- Washes a 1.6 mm probe, inside and out, in fresh liquid over 90 mm of its length.
- Datum: the probe's axis; heights from the bench.
- The probe's tip retracts to 177 and may stray 2 mm sideways.
- It hangs in a bracket's T-slot, 46.5 behind the axis: pocket 16.4 x 7.4 with 3.2 corners, open to the front by 8.4, from 103 up to 126.
- A spring ball, 2.5 across, presses on its rear at 114.5 and must hold it until it is lifted with about 8 N.
- Supply: elbow with M6 x 1 taper thread. Waste, by gravity: elbow with M8 x 1.
- Neighbours: racks 20 to the left and 26 in front, fittings included; a tray floor at 13.8.
- Salty, mildly acid liquid.
- 300 a year.

Fresh liquid has to push the old out, so the well fills from below and spills at the top. Two 10 mm bores, 117 mm deep, stand side by side. Supply enters the front one near its bottom, and a weir 7 mm wide leads over into the drain bore. The weir is 10 mm deep, so the liquid stands 107 mm high and covers the 90 mm with room under the tip. A 10 mm bore leaves the probe 4.2 mm each way.

The block is 22 by 34 by 126 mm, milled from polypropylene, which the liquid doesn't attack. Its top is 168 above the bench, 9 mm below the raised tip. The front wall is 6.5 mm thick, enough for the inlet's thread.

A neck and a 16 by 7 mm tee at the rear drop into the bracket. A small ramp leads the ball to its dimple, so the station clicks in and lifts out by hand.

CAD program (FreeCAD, mm):

```python
"""Rinse station.

The origin is the middle of the block's underside, 42 above the bench; +y points to the rear, and the probe's axis is at y = -5.5.
RINSE_Y and TEE_Y are measured from the front face of the machine's head, RINSE_Z0 and BRACKET_Z0 from the bench.
"""

import FreeCAD as App
import Part
from FreeCAD import Vector

RINSE_Y = -53
RINSE_W = 22
RINSE_D = 34
RINSE_R = 6
RINSE_Z0 = 42
RINSE_H = 126
WELL_D, WELL_DEEP, WELL_Y, DRAIN_Y, WEIR_W, WEIR_DEEP, INLET_Z = 10, 117, -5.5, 8, 7, 10, 12
BRACKET_Z0 = 80
BRACKET_H = 46
HANGER_H = 23
NECK_W = 8
TEE_W = 16
TEE_D = 7
TEE_Y = -12
TEE_R = 3
INLET_M = 6
DRAIN_M = 8
DETENT_Z, DIMPLE_D, DIMPLE_SINK, TEE_RAMP = BRACKET_H - HANGER_H / 2, 1.5, 2, (1, 2)
PY = Vector(0, 1, 0)
PZ = Vector(0, 0, 1)
NY = Vector(0, -1, 0)
NZ = Vector(0, 0, -1)


def rounded_block(w, d, h, r, y, z):
    """Block centred on x = 0 and y, standing on z, with rounded upright edges."""
    block = Part.makeBox(w, d, h, Vector(-w / 2, y - d / 2, z))
    return block.makeFillet(r, [e for e in block.Edges if e.BoundBox.ZLength > h / 2])


def holes(shape, points, way, d, depth, lead=0):
    """Holes from the points along way, with a 45 degree lead-in."""
    for p in points:
        shape = shape.cut(Part.makeCylinder(d / 2, depth, p, way))
        if lead:
            shape = shape.cut(Part.makeCone(d / 2 + lead, d / 2, lead, p, way))
    return shape


HANGER_Z = BRACKET_Z0 + BRACKET_H - HANGER_H - RINSE_Z0
DIMPLE = Vector(0, TEE_Y + TEE_D / 2 - RINSE_Y, BRACKET_Z0 + DETENT_Z - RINSE_Z0)

tee_y = TEE_Y - RINSE_Y
station = rounded_block(RINSE_W, RINSE_D, RINSE_H, RINSE_R, 0, 0)
neck = Part.makeBox(NECK_W, tee_y, HANGER_H, Vector(-NECK_W / 2, 0, HANGER_Z))
tee = rounded_block(TEE_W, TEE_D, HANGER_H, TEE_R, tee_y, HANGER_Z)
station = station.multiFuse([neck, tee]).removeSplitter()

# a ramp leads the plunger's ball to its dimple
ramp = Part.makePolygon([
    Vector(-TEE_W / 2, DIMPLE.y - TEE_RAMP[0], HANGER_Z),
    Vector(-TEE_W / 2, DIMPLE.y, HANGER_Z),
    Vector(-TEE_W / 2, DIMPLE.y, HANGER_Z + TEE_RAMP[1]),
    Vector(-TEE_W / 2, DIMPLE.y - TEE_RAMP[0], HANGER_Z),
])
station = station.cut(Part.Face(ramp).extrude(Vector(TEE_W, 0, 0)))
station = holes(station, [DIMPLE], NY, DIMPLE_D, DIMPLE_D, (DIMPLE_SINK - DIMPLE_D) / 2)

# the well fills from below and spills over a weir into the drain
station = holes(station, [Vector(0, y, RINSE_H) for y in (WELL_Y, DRAIN_Y)], NZ, WELL_D, WELL_DEEP)
station = station.cut(Part.makeBox(WEIR_W, DRAIN_Y - WELL_Y, WEIR_DEEP,
                                   Vector(-WEIR_W / 2, WELL_Y, RINSE_H - WEIR_DEEP)))
station = holes(station, [Vector(0, -RINSE_D / 2, INLET_Z)], PY, INLET_M, RINSE_D / 2 + WELL_Y)
station = holes(station, [Vector(0, DRAIN_Y, 0)], PZ, DRAIN_M, INLET_Z)

result = station
Part.show(result)
```
